A fighting robot's receiver needs its whip aerial held upright and connected through a plastic insulator. The whip is stainless spring wire, 1.5 mm thick and about 210 mm tall, and it gets knocked about. Measured down from the insulator's top face, the part passes through a 6.2 mm bore 16 mm deep, a 2 mm metal bracket it must not touch (a spigot on the insulator carries the bore on for 1.7 mm into the bracket's 9.3 mm hole), a 1.6 mm nylon washer, and a terminal tag 0.5 thick with a 6.4 mm hole. The receiver's lead is soldered to that tag. The stack has to be clamped firmly and stay in electrical contact through the shocks of a fight, in a dry indoor arena. One is made each year.

The part has to conduct, take solder and be quick to machine, and free-cutting brass does all three. It is turned from rod: the threaded end first, then the socket for the wire.

The shank is 6 mm, which suits the 6.2 mm bore and the tag, and it is threaded M6 over its lower 30 mm. A collar, 9 mm in diameter and 4 high, sits on the insulator's top face, so a nut below can clamp the whole stack between the two. Insulator, bracket, washer and tag take up 20 mm. The shank goes 46 mm down, so there is ample thread for a lock nut. A lock nut drags on the thread all the way, and would turn a stud that is round all over before the stack is tight. So the collar has two flats, milled 8 mm apart, for a spanner to hold it.

Above the insulator it stands 25 mm. The top is drilled 1.6 mm, 10 deep, which leaves a thin gap for solder to run in round the 1.5 mm wire. That depth, over six times the wire's thickness, lets the socket hold the whip when it is bent and spares the solder. Both ends are chamfered 0.7 mm.

The part in build123d (millimetres):

```python
"""Aerial stud."""

from build123d import *

ON_END = (Align.CENTER, Align.CENTER, Align.MIN)
AERIAL_STUD_D = 6
AERIAL_ABOVE = 25
AERIAL_BELOW = 46
AERIAL_COLLAR_D, AERIAL_COLLAR_L, AERIAL_EDGE = 9, 4, 0.7
AERIAL_FLATS = 8  # across the collar, for a spanner
WHIP_HOLE = 1.6
WHIP_SOCKET = 10

with BuildPart() as piece:
    with Locations((0, 0, -AERIAL_BELOW)):
        Cylinder(AERIAL_STUD_D / 2, AERIAL_BELOW + AERIAL_ABOVE, align=ON_END)
    chamfer(piece.edges().filter_by(GeomType.CIRCLE), AERIAL_EDGE)
    Cylinder(AERIAL_COLLAR_D / 2, AERIAL_COLLAR_L, align=ON_END)
    with GridLocations(0, AERIAL_FLATS + AERIAL_COLLAR_D, 1, 2):
        Box(AERIAL_COLLAR_D, AERIAL_COLLAR_D, AERIAL_COLLAR_L, align=ON_END, mode=Mode.SUBTRACT)  # flats
    with Locations((0, 0, AERIAL_ABOVE)):
        Hole(WHIP_HOLE / 2, WHIP_SOCKET)

result = piece.part
```
